This is the visible upper cover of a surgery trainer, lowered over a steel frame. Datum: cabinet middle, floor; y runs to the rear; sizes in mm.
- It stands on a band at z = 540, 580 wide, with its front at y = -301. A rear housing joins it at y = 197.
- On top lies a 14 thick rim, whose upper plane passes z = 918 at the middle and falls 8° toward the user. Instruments hang through an opening 378 wide.
- Four M5 screws at (±197.5, -106) and (±197.5, 48) in that plane clamp the top to the frame. Users lean on the rim with 300 N.
- Each flank carries holders on M5 screws at (y, z) = (160, 644), (95, 624), (30, 604) and (-95, 616), and a 12 mm push button at (-213, 550).
- Instrument tails swing back through the rear wall, between z = 680 and 760. Technicians reach in there, and column brackets 70 wide pass below.
- 150 a year.

A rounded cover 580 mm wide, 150 times a year, suits vacuum forming: one tool side and no mould pressure. I use ABS, painted, with walls of 4 mm after forming. The sheet must start much thicker: 680 x 600 mm in the clamp frame, 0.41 m², is drawn out to about 1.05 m² (walls 0.68, top and ledges 0.24, margin 0.13), so a 4 mm sheet would end at 1.6 mm on average. A 10 mm sheet would end at 3.9 mm on average, but the top touches the tool first and stays thicker, which leaves less for the walls. I take 12 mm, which ends at 4.7 mm on average: if top and ledges keep 6 mm, the other 0.81 m² still gets 4.3 mm. The sheet is blown up before the tool rises, so that the walls thin evenly. The top's land is routed down to 4 mm. The flanks lean in by only 1°, because the tool is split and closes inward before it is drawn.

The front is sunk between two cheeks, and the flanks step out to give the holders a flat seat. Shoulders have a 12 mm radius, ledges 11 mm and inner creases 4 mm, so that the sheet can follow.

The leaning load should not hang on plastic walls alone. The top is therefore a flat land round the opening, which the four screws clamp to the frame through 6.5 mm holes.

The rear wall has a 360 x 201 mm opening for tails and hands. A 90 mm notch runs from it down to the foot, so the shell can be lowered over the column's brackets. Openings are routed and most holes drilled in a jig. Two extra holes in the rear wall hold the shell for trimming.

CAD program (build123d, mm):

```python
"""Upper shell."""

import functools
import math
from build123d import *

DOWN = (Align.CENTER, Align.CENTER, Align.MAX)
SIDES = (-1, 1)  # left, right
CLEAR = {2: 2.4, 2.5: 2.9, 3: 3.4, 4: 4.5, 5: 5.5, 6: 6.6, 8: 9}  # ISO 273, medium
WALL, DRAFT = 4, 1  # the shell is formed over a split tool, which closes inward before it is drawn
SEAM_Z, SEAM_GAP = 540, 0.2
DECK_Z, DECK_TILT = 918, 8
CORE_ROWS = [(530, 279, 262, -298, 680, 25, 196), (700, 268, 251, -287, 415, 40, 192), (945, 249, 234, -275, 274, 60, 186)]
CHEEK_ROWS = [(530, 285, 270, -301, 690, 25, 182), (700, 280, 265, -295, 530, 32, 178), (905, 264, 250, -286, 350, 45, 173)]
SHOULDER_R, LEDGE_R, CREASE_R = 12, 11, 4
VEE_Y = -340  # the sunken front is drawn here and runs back parallel to the deck
VEE = [(100, 589), (110, 766), (340, 846), (340, 1000)]
FLANK_HW, FLANK_R, FLANK_EDGE = 290, 14, 9
FLANK_Y, FLANK_TOP = 38, 775
WING_Y, WING_TOP = -140, 680
SPLIT_Y = 197
HATCH_W, HATCH_Z = 360, (565, 766)  # service opening behind the rear housing; the shafts' tails swing through it
HATCH_NOTCH = 90  # the shell comes down over the column's gussets
UPPER_FIXING = (200, 650)
RIM_H = 14
MOUTH_SHAPE = (189, -125, -220, 64, 110, 10, 10)  # opening in the shell under the deck
DECK_SCREWS = [(x, y) for x in (-197.5, 197.5) for y in (-106, 48)]
RACK_CLIPS = [(160, 644), (95, 624), (30, 604)]  # y, z
POST_AT = (-95, 616)
BUTTON_AT = (-213, 550)
BUTTON_D = 12


def sin(degrees):
    return math.sin(math.radians(degrees))


def cos(degrees):
    return math.cos(math.radians(degrees))


def tan(degrees):
    return math.tan(math.radians(degrees))


def facing(origin, z, x=None):
    """A place whose Z points along z."""
    return Plane(origin=origin, z_dir=z, x_dir=x).location


def edges_on(part, plane):
    return part.edges().filter_by(lambda e: all(abs(plane.to_local_coords(e @ t).Z) < 0.01 for t in (0, 0.5, 1)))


def creases(part, above):
    """The edges over that height where two faces meet at an angle."""
    normals = {}
    for face in part.faces():
        for edge in face.edges().filter_by(lambda e: (e @ 0.5).Z > above):
            normals.setdefault(edge, []).append(face.normal_at(edge @ 0.5))
    return ShapeList(edge for edge, pair in normals.items() if pair[0].get_angle(pair[-1]) > 3)


def bow_of(radius, half_width):
    return radius - math.sqrt(radius**2 - half_width**2)


def plan(row, inset=0.0, rear_bow=0, rear_r=16):
    """A level section of the cabinet: bowed front, straight flanks."""
    z, hw, rear_hw, front, radius, corner, rear = row
    side = front + bow_of(radius, hw)
    with BuildSketch(Plane.XY.offset(z)) as section:
        with BuildLine():
            ThreePointArc((-hw, side), (0, front), (hw, side))
            Line((hw, side), (rear_hw, rear))
            if rear_bow:
                ThreePointArc((rear_hw, rear), (0, rear + rear_bow), (-rear_hw, rear))
            else:
                Line((rear_hw, rear), (-rear_hw, rear))
            Line((-rear_hw, rear), (-hw, side))
        make_face()
        fillet(section.vertices().sort_by(Axis.Y)[:2], corner)
        fillet(section.vertices().filter_by(lambda v: abs(v.Y - rear) < 1e-3), rear_r)
        if inset:
            offset(amount=-inset)
    return section.sketch.face()


def deck_outline(shape, inset=0.0):
    hw, side, front, back, rear, front_r, rear_r = shape
    with BuildSketch() as outline:
        with BuildLine():
            ThreePointArc((-hw, side), (0, front), (hw, side))
            Line((hw, side), (hw, back))
            ThreePointArc((hw, back), (0, rear), (-hw, back))
            Line((-hw, back), (-hw, side))
        make_face()
        fillet(outline.vertices().sort_by(Axis.Y)[:2], front_r)
        fillet(outline.vertices().filter_by(lambda v: abs(v.Y - back) < 1e-3), rear_r)
        if inset:
            offset(amount=-inset)
    return outline.sketch


DECK = Pos(0, 0, DECK_Z) * Rot(DECK_TILT, 0, 0)
HOLDER_HOLES = [*RACK_CLIPS, POST_AT]


def on_flank(side, y, z):
    """On the outer face of a flank: Z points out, Y up the wall."""
    return facing((side * (FLANK_HW - (z - CORE_ROWS[0][0]) * tan(DRAFT)), y, z), (side * cos(DRAFT), 0, sin(DRAFT)), (0, side, 0))


@functools.cache
def upper_body(inset):
    """The upper shell as a solid: with inset 0 its outside, with WALL its inside."""
    top, foot = Plane(DECK).offset(-RIM_H - inset), CORE_ROWS[0][0]
    with BuildPart() as core:
        loft([plan(row, inset) for row in CORE_ROWS])
        split(bisect_by=top, keep=Keep.BOTTOM)
        fillet(edges_on(core.part, top), SHOULDER_R - inset)
    with BuildSketch(Plane.XZ.offset(-VEE_Y)) as vee:
        Polygon(*VEE, *[(-x, z) for x, z in VEE[::-1]], align=None)
        fillet(vee.vertices().sort_by(Axis.Y)[2:4], 2 * LEDGE_R)
        fillet(vee.vertices().sort_by(Axis.Y)[:2], 2 * WALL)
        if inset:
            offset(amount=inset)
    with BuildPart() as cheeks:
        loft([plan(row, inset) for row in CHEEK_ROWS])
        extrude(vee.sketch, amount=600, dir=(0, 1, tan(DECK_TILT)), mode=Mode.SUBTRACT)
        fillet(cheeks.edges(Select.NEW), LEDGE_R - inset)
    flanks = []
    for front, height, rear in ((FLANK_Y, FLANK_TOP, SPLIT_Y), (WING_Y, WING_TOP, FLANK_Y + 4 * FLANK_R)):
        with BuildPart() as flank:
            with BuildSketch(Plane.XY.offset(foot)):
                with Locations((0, (front + rear) / 2)):
                    RectangleRounded(2 * (FLANK_HW - inset), rear - front - 2 * inset, FLANK_R - inset)
            extrude(amount=height - foot - inset, taper=DRAFT)
            fillet(flank.edges().group_by(Axis.Z)[-1], FLANK_EDGE - inset)
        flanks.append(flank.part)
    with BuildPart() as body:
        add([core.part, cheeks.part, *flanks])
        fillet(creases(body.part, SEAM_Z), CREASE_R + inset)
    return body.part


def on_cheek(side):
    """The seat of a lift button."""
    point, normal = upper_body(0).find_intersection_points(Axis((side * 400, *BUTTON_AT), (-side, 0, 0)))[0]
    return facing(point, normal * math.copysign(1, normal.X * side))


def mouth_outline():
    return deck_outline(MOUTH_SHAPE)


def window(width, heights):
    """An opening in a rear wall; X across, Y up."""
    with BuildSketch() as opening:
        with Locations((0, sum(heights) / 2)):
            RectangleRounded(width, heights[1] - heights[0], 10)
    return opening.sketch


def hatch():
    """The service opening; X across, Y up."""
    with BuildSketch() as opening:
        add(window(HATCH_W, HATCH_Z))
        add(window(HATCH_NOTCH, (CORE_ROWS[0][0], HATCH_Z[1] - 20)))
        fillet(opening.vertices().filter_by(lambda v: abs(v.Y - HATCH_Z[0]) < 1e-3 and abs(v.X) < HATCH_NOTCH), 5)
    return opening.sketch


def fixing_places(body, x, z):
    return [facing(body.find_intersection_points(Axis((s * x, 400, z), (0, -1, 0)))[0][0], (0, 1, 0)) for s in SIDES]


with BuildPart() as shell:
    add(upper_body(0))
    split(bisect_by=Plane.XY.offset(SEAM_Z + SEAM_GAP))
    add(upper_body(WALL), mode=Mode.SUBTRACT)
    with BuildPart(mode=Mode.SUBTRACT):
        extrude(DECK * mouth_outline(), amount=-RIM_H - 2 * WALL)
        extrude(Plane.XZ.offset(-SPLIT_Y - 1) * hatch(), amount=20)
        with Locations(*[DECK * Pos(x, y) for x, y in DECK_SCREWS]):
            Cylinder(3.25, RIM_H + 2 * WALL, align=DOWN)
        with Locations(*[on_flank(s, y, z) for s in SIDES for y, z in HOLDER_HOLES], *fixing_places(upper_body(0), *UPPER_FIXING)):
            Cylinder(CLEAR[5] / 2, 3 * WALL)
        with Locations(*map(on_cheek, SIDES)):
            Cylinder(BUTTON_D / 2 + 0.25, 3 * WALL)

result = shell.part
```
